Sole for a prosthetic right foot, 60 a year. It is bonded on last, closes the foot from below and must bend with the toes.

Datum: the foot bolt's axis at the ankle face.
- The upper edge meets the foot's body along a curved seam: 51 mm down at the heel, 52.5 at the bolt, 61 at the ball, 58 at the toe tip.
- Along that seam the body is 250 mm long, from 62 behind the bolt to 188 ahead, and 62 mm wide at the heel and 77 at the ball.
- A toe strip 56 mm wide, narrowing to 32, hangs 3 to 5 mm below that seam from 72 to 168 mm ahead. Its underside is 64 mm down.
- The shoe has a 13 mm heel, and the ball treads about 79 mm down. Barefoot, heel and ball must both rest flat.
- The bolt is tightened from below, with washers of 23 mm diameter.
- A foam plug closes that way: 8 mm thick, 33 mm across, with a 12 mm wide tab reaching 29 mm forward. It needs a stop, a tight fit and a grip for two fingertips.

Heel load is 1,200 N.

The sole wears and bends like the rest of the foot's outside, so it is self-skinning polyurethane foam of 65 Shore A. It is poured in an open-and-shut mould that parts along its upper edge.

The heel sits 13 mm higher than the ball, for the shoe. Barefoot, the foot leans back 5.3°, so heel and ball are flattened on that common plane and the arch stays clear of the floor. About 14 mm of foam is left under the heel, and about 15 mm at the ball under the strip, which lies in a recess.

A 25 mm hole lets bolt and washers through. Below it the hole widens to 31 mm, which leaves a step about 4 mm thick that stops the plug. The seat is 1 mm smaller all round than the plug, so the plug holds by squeeze. A 24 mm hollow round the end of the tab bares 5 mm of its edge for the fingertips.

The model, in build123d:

```python
"""Sole. The origin is on the foot bolt's axis, 80 below the ankle face; z points up, the toes toward -y, the inner side toward +x."""

import functools
import math
from bisect import bisect
from itertools import accumulate, pairwise
from build123d import *

ankle_z = 80
barefoot_lean = 5.3  # the foot is shaped for a shoe's heel, so barefoot the leg leans back
sole_seam = [(-188, 22), (-150, 19.5), (-110, 19), (-75, 20), (-48, 23), (-20, 27), (25, 28), (62, 29)]  # y, z
foot_rows = [  # y, outer x, inner x, depth below the seam, height above it, fullness, rise toward the inner side
    (62, -5, 5, 0.5, 0.5, 2, 0),
    (61, -10, 10, 4, 16, 2, 0),
    (57, -17, 17, 9, 31, 2, 0),
    (48, -24, 24, 13, 53, 2, 0),
    (30, -30, 30, 15, 79, 2.1, 0),
    (5, -31, 31, 14, 110, 2.3, 0),
    (-22, -31, 31, 12, 100, 2.2, 0),
    (-48, -32, 30, 11, 64, 1.9, 0.05),
    (-72, -36, 33, 14, 41, 1.9, 0.15),
    (-98, -38, 39, 18, 26, 2, 0.25),
    (-125, -36, 39, 19, 16, 2.4, 0.3),
    (-150, -32, 36, 16, 12, 3, 0.3),
    (-172, -29, 33, 12, 10, 3, 0.3),
    (-183, -28, 33, 8, 8, 3, 0.3),
    (-187, -28, 32, 4, 4, 3, 0.3),
    (-188, -28, 32, 0.5, 0.5, 3, 0.3),
]
sole_fullness, tread_flat = 3, 1.2  # heel and ball are flattened by so much
ball_y, toe_root_y, toe_tip_y = -100, -122, -188
toe_clefts = (0.31, -0.13, -0.47, -0.74)  # across the foot, from -1 outside to 1 inside
cleft_depth, cleft_notch = 3, 4
cleft_full_y, cleft_notch_y = -155, -160  # where the clefts reach their depth, and where they begin to notch the tip
cleft_shape = ((0.6, 0.05), (0.4, 0.12))  # share and spread of the crease, and of the toes' rounding beside it
longest_toe, little_toe_lag, toe_corner = 0.55, 22, 9
keel_base_z = 22  # the toe strip's upper face
keel_rise_y = -72  # the toe strip's rear end
strip_w, strip_t, strip_front_y, strip_corner, strip_rear_corner = 56, 6, -168, 15, 3  # fabric-ply rubber belting, for a firm toe
strip_toe_w = 32  # the strip narrows to this from the ball to the toes
access_d, plug_seat_d, plug_seat_z = 25, 31, 23.5  # the way to the foot bolt, and the step in the sole that stops its plug
plug_h, plug_squeeze, tab_w, tab_reach = 8, 1, 10, 28  # the plug is squeezed by so much all round, and is drawn out by its tab
pinch_d, pinch_h = 24, 5  # the hollow round the tab's end, for two fingertips
BOTTOM = (Align.CENTER, Align.CENTER, Align.MIN)


def fair(rows, knots=None):
    """The batten curve (natural cubic spline) through rows of sizes; knots default to the first column."""
    knots = knots or [row[0] for row in rows]
    gaps = [b - a for a, b in pairwise(knots)]
    bend = [[0.0] * len(rows[0]) for _ in rows]
    for _ in range(30):
        for k, (g, h) in enumerate(pairwise(gaps), 1):
            around = zip(rows[k - 1], rows[k], rows[k + 1], bend[k - 1], bend[k + 1])
            bend[k] = [(6 * ((c - b) / h - (b - a) / g) - g * p - h * q) / (2 * (g + h)) for a, b, c, p, q in around]

    def row_at(t):
        k = min(max(bisect(knots, t) - 1, 0), len(gaps) - 1)
        v = (t - knots[k]) / gaps[k]
        u = 1 - v
        ends = zip(rows[k], rows[k + 1], bend[k], bend[k + 1])
        return [u * a + v * b + ((u**3 - u) * p + (v**3 - v) * q) * gaps[k] ** 2 / 6 for a, b, p, q in ends]

    return row_at


def run(rows, column):
    """Distance along the outline that the first column and another one draw."""
    return [0, *accumulate(math.hypot(b[0] - a[0], b[column] - a[column]) for a, b in pairwise(rows))]


def steps(start, end, count):
    return [start + (end - start) * k / count for k in range(count + 1)]


def ramp(value, start, end):
    return min(max((value - start) / (end - start), 0), 1)


def oval(angle, fullness, half_x=1, half_y=1):
    """Radius of an oval at that angle; fullness 2 is an ellipse, 3 is nearer a rectangle."""
    c, s = math.cos(math.radians(angle)), math.sin(math.radians(angle))
    return (abs(c / half_x) ** fullness + abs(s / half_y) ** fullness) ** (-1 / fullness)


def polar(angle, radius):
    return radius * math.cos(math.radians(angle)), radius * math.sin(math.radians(angle))


def curve(points, closed=False):
    return Edge.make_spline([Vector(p) for p in points], periodic=closed, parameters=list(range(len(points) + closed)))


seam_at = fair(sole_seam)
foot_knots = run(foot_rows, 3)
foot_at = fair(foot_rows, foot_knots)
tread = [Rot(X=-barefoot_lean) * Pos(0, y, seam_at(y)[1] - depth) for y, _, _, depth, *_ in map(foot_at, range(int(foot_knots[-1])))]
foot = Pos(Z=-min(spot.position.Z for spot in tread) - tread_flat) * Rot(X=-barefoot_lean)  # stands the foot on the floor


def foot_section(row, side):
    """The arch over the seam (side 1) or under it (side -1), and the line across the seam that closes it."""
    y, x0, x1, depth, height, fullness, rise = row
    arch, floor = [], []
    for angle in steps(0, 180, 90):
        u, v = polar(angle, oval(angle, fullness if side > 0 else sole_fullness))
        cleft = sum(share * math.exp(-(((u - c) / spread) ** 2)) for c in toe_clefts for share, spread in cleft_shape)
        lag = little_toe_lag * ramp(u, longest_toe, -1) ** 2 + toe_corner * (ramp(u, longest_toe, 1) ** 3 + ramp(u, -0.7, -1) ** 3)
        x = (x0 + x1) / 2 + (x1 - x0) / 2 * u
        along = y + lag * ramp(y, ball_y, toe_tip_y) ** 2 + cleft_notch * cleft * ramp(y, cleft_notch_y, toe_tip_y) ** 2
        groove = min(cleft_depth, 0.4 * height) * cleft * math.sin(math.pi / 2 * ramp(y, toe_root_y, cleft_full_y)) ** 2
        z = seam_at(along)[1]
        floor.append((x, along, z))
        arch.append((x, along, z + v * (height * (1 + rise * u) - groove if side > 0 else -depth)))
    return curve(arch), curve(floor)


@functools.cache
def foot_skin(side):
    """The solid foot above (side 1) or below (side -1) the sole's seam."""
    stations = [t for a, b in pairwise(foot_knots) for t in steps(a, b, max(round((b - a) / 7), 2))[:-1]] + [foot_knots[-1]]
    sections = [foot_section(foot_at(t), side) for t in stations]
    skin = Shell.make_loft([Wire(section) for section in sections])
    ends = [Face.make_surface_from_curves(*section) for section in (sections[0], sections[-1])]
    return Solid(Shell([*skin.faces(), *ends]))


def strip_outline():
    side = [(strip_toe_w / 2, strip_front_y), (strip_w / 2, ball_y), (strip_w / 2, keel_rise_y)]
    with BuildSketch() as outline:
        Polygon(*side, *[(-x, y) for x, y in reversed(side)], align=None)
        fillet(outline.vertices().sort_by(Axis.Y)[:4], strip_corner)
        fillet(outline.vertices().group_by(Axis.Y)[-1], strip_rear_corner)
    return outline.sketch


@functools.cache
def strip_blank():
    with BuildPart() as blank:
        extrude(Pos(Z=keel_base_z) * strip_outline(), amount=-strip_t)
    return blank.part


def plug_outline(squeeze):
    with BuildSketch() as outline:
        Circle(plug_seat_d / 2 + squeeze)
        SlotCenterPoint((0, -tab_reach / 2), (0, tab_w / 2 - tab_reach), tab_w + 2 * squeeze)
    return outline.sketch


with BuildPart() as sole:
    add(foot_skin(-1))
    split(bisect_by=Plane(foot.inverse()), keep=Keep.TOP)
    add(strip_blank(), mode=Mode.SUBTRACT)
    Cylinder(access_d / 2, ankle_z, align=BOTTOM, mode=Mode.SUBTRACT)
    extrude(plug_outline(0), amount=plug_seat_z, mode=Mode.SUBTRACT)
    with Locations((0, -tab_reach - plug_squeeze)):
        Cylinder(pinch_d / 2, plug_seat_z - plug_h + pinch_h, align=BOTTOM, mode=Mode.SUBTRACT)

result = sole.part
```
